- This piece turns with a servo's output and carries the next link of a robot leg, at hip and ankle.
- Datum: the output axis, at the servo's middle.
- Driven side: horn face at +20.5 mm, with a raised boss 8 mm in diameter and 2 mm high, and eight M2 threads on a 16 mm circle. An M2.5 cap screw in the middle of the boss holds the horn; its head is 4.5 mm across and 2.5 mm high.
- Far side: idler face at −20.5 mm, with four M2 threads on a 16 mm circle. A loose disc may pack this side.
- Next link: a flat face 30 mm from the axis, with four M2 screws on a 16 × 16 mm square.
- The servo's corners sweep a radius of 19 mm.
- Torque: 0.95 N m in walking, 2.3 N m at stall, all through the driven side.
- It must go on and come off with the servo already mounted. Four a year.

A stiff U can't pass the 2 mm boss if it fits the servo exactly. I make the inside 43.66 mm wide, 2.66 mm more than the 41 mm between the faces. The frame slides over the boss with 0.66 mm to spare, is pushed onto it, and a disc packs the idler's side. The horn's centre screw must be out whenever the frame goes on or comes off, as its 2.5 mm head wouldn't pass in that 0.66 mm. It goes in afterwards, through the driven cheek's middle hole.

The 8.2 mm hole in the driven cheek centres on the boss. The other cheek has only a 5 mm hole, so the frame fits one way round.

It is laser-cut and bent from 1.9 mm 5052-H32, with cheeks 22 mm wide. The base's inner face is 28.1 mm from the axis, 9 mm clear of the servo's corners.

At stall the torque twists the base on its way to one cheek: 3 × 2,300 / (22 × 1.9²) = 87 MPa of shear, against about 110 at yield. The driven cheek is weakest at its two 2 mm pinholes: 2,300 N mm / 111 mm³ = 21 MPa. That leaves room for two windows in each cheek.

The model, in OpenSCAD:

```openscad
// Hinge frame. Only the horn's cheek, on +x, has a hole that takes the boss, so the frame fits one way round.

$fn = 96;

clear = 2.2;                    // for M2, horn screws and bolts alike
grid = 8;                       // hole pitch of the servo brackets

// servo
span = 41;
circle_d = 16;
count = 8;

// frame
hinge_t = 1.9;
width = 22;
reach = 30;
tip = 11;
corner = 4.5;
windows = [14.3, 22];
pinholes = [7.8, 18.5];
window_size = [9.5, 4];
window_r = 0.6;
centre_hole = 8.2;
key_hole = 5;
pinhole_d = 2;
idler_spacer_t = 2.66;

eps = 0.01;

// Horn screws on the servo's bolt circle.
module ring(count) {
    for (k = [0 : count - 1])
        rotate(90 - 360 * k / count)
            translate([circle_d / 2, 0])
                circle(d = clear);
}

// Rectangle that stands on y = 0, with its two lower corners rounded.
module trough(w, h, r) {
    hull() {
        for (x = [-1, 1])
            translate([x * (w / 2 - r), r])
                circle(r);
        translate([-w / 2, h - r])
            square([w, r]);
    }
}

// Section of a bent U that stands on y = 0.
module channel(inside, height, t) {
    difference() {
        trough(inside + 2 * t, height, 2 * t);
        translate([0, t])
            trough(inside, height, t);
    }
}

module cheek() {
    difference() {
        polygon([
            [-width / 2, -reach],
            [width / 2, -reach],
            [width / 2, tip - corner],
            [width / 2 - corner, tip],
            [-width / 2 + corner, tip],
            [-width / 2, tip - corner]
        ]);
        for (z = windows)
            translate([0, -z])
                offset(r = window_r)
                    square([window_size[0] - 2 * window_r, window_size[1] - 2 * window_r], center = true);
        for (y = [-pinholes[0], pinholes[0]])
            translate([y, -pinholes[1]])
                circle(d = pinhole_d);
    }
}

// Centre hole and screws of one cheek, from the middle towards +x.
module cheek_holes(middle, count) {
    rotate([90, 0, 90])
        linear_extrude(span) {
            circle(d = middle);
            ring(count);
        }
}

difference() {
    intersection() {
        translate([-idler_spacer_t / 2, 0, -reach])
            rotate([90, 0, 0])
                linear_extrude(width, center = true)
                    channel(span + idler_spacer_t, reach + tip, hinge_t);
        rotate([90, 0, 90])
            linear_extrude(2 * span, center = true)
                cheek();
    }

    // horn's side and idler's side
    cheek_holes(centre_hole, count);
    mirror([1, 0, 0])
        cheek_holes(key_hole, 4);

    for (x = [-grid, grid], y = [-grid, grid])
        translate([x, y, -reach - eps])
            cylinder(d = clear, h = hinge_t + 2 * eps);
}
```
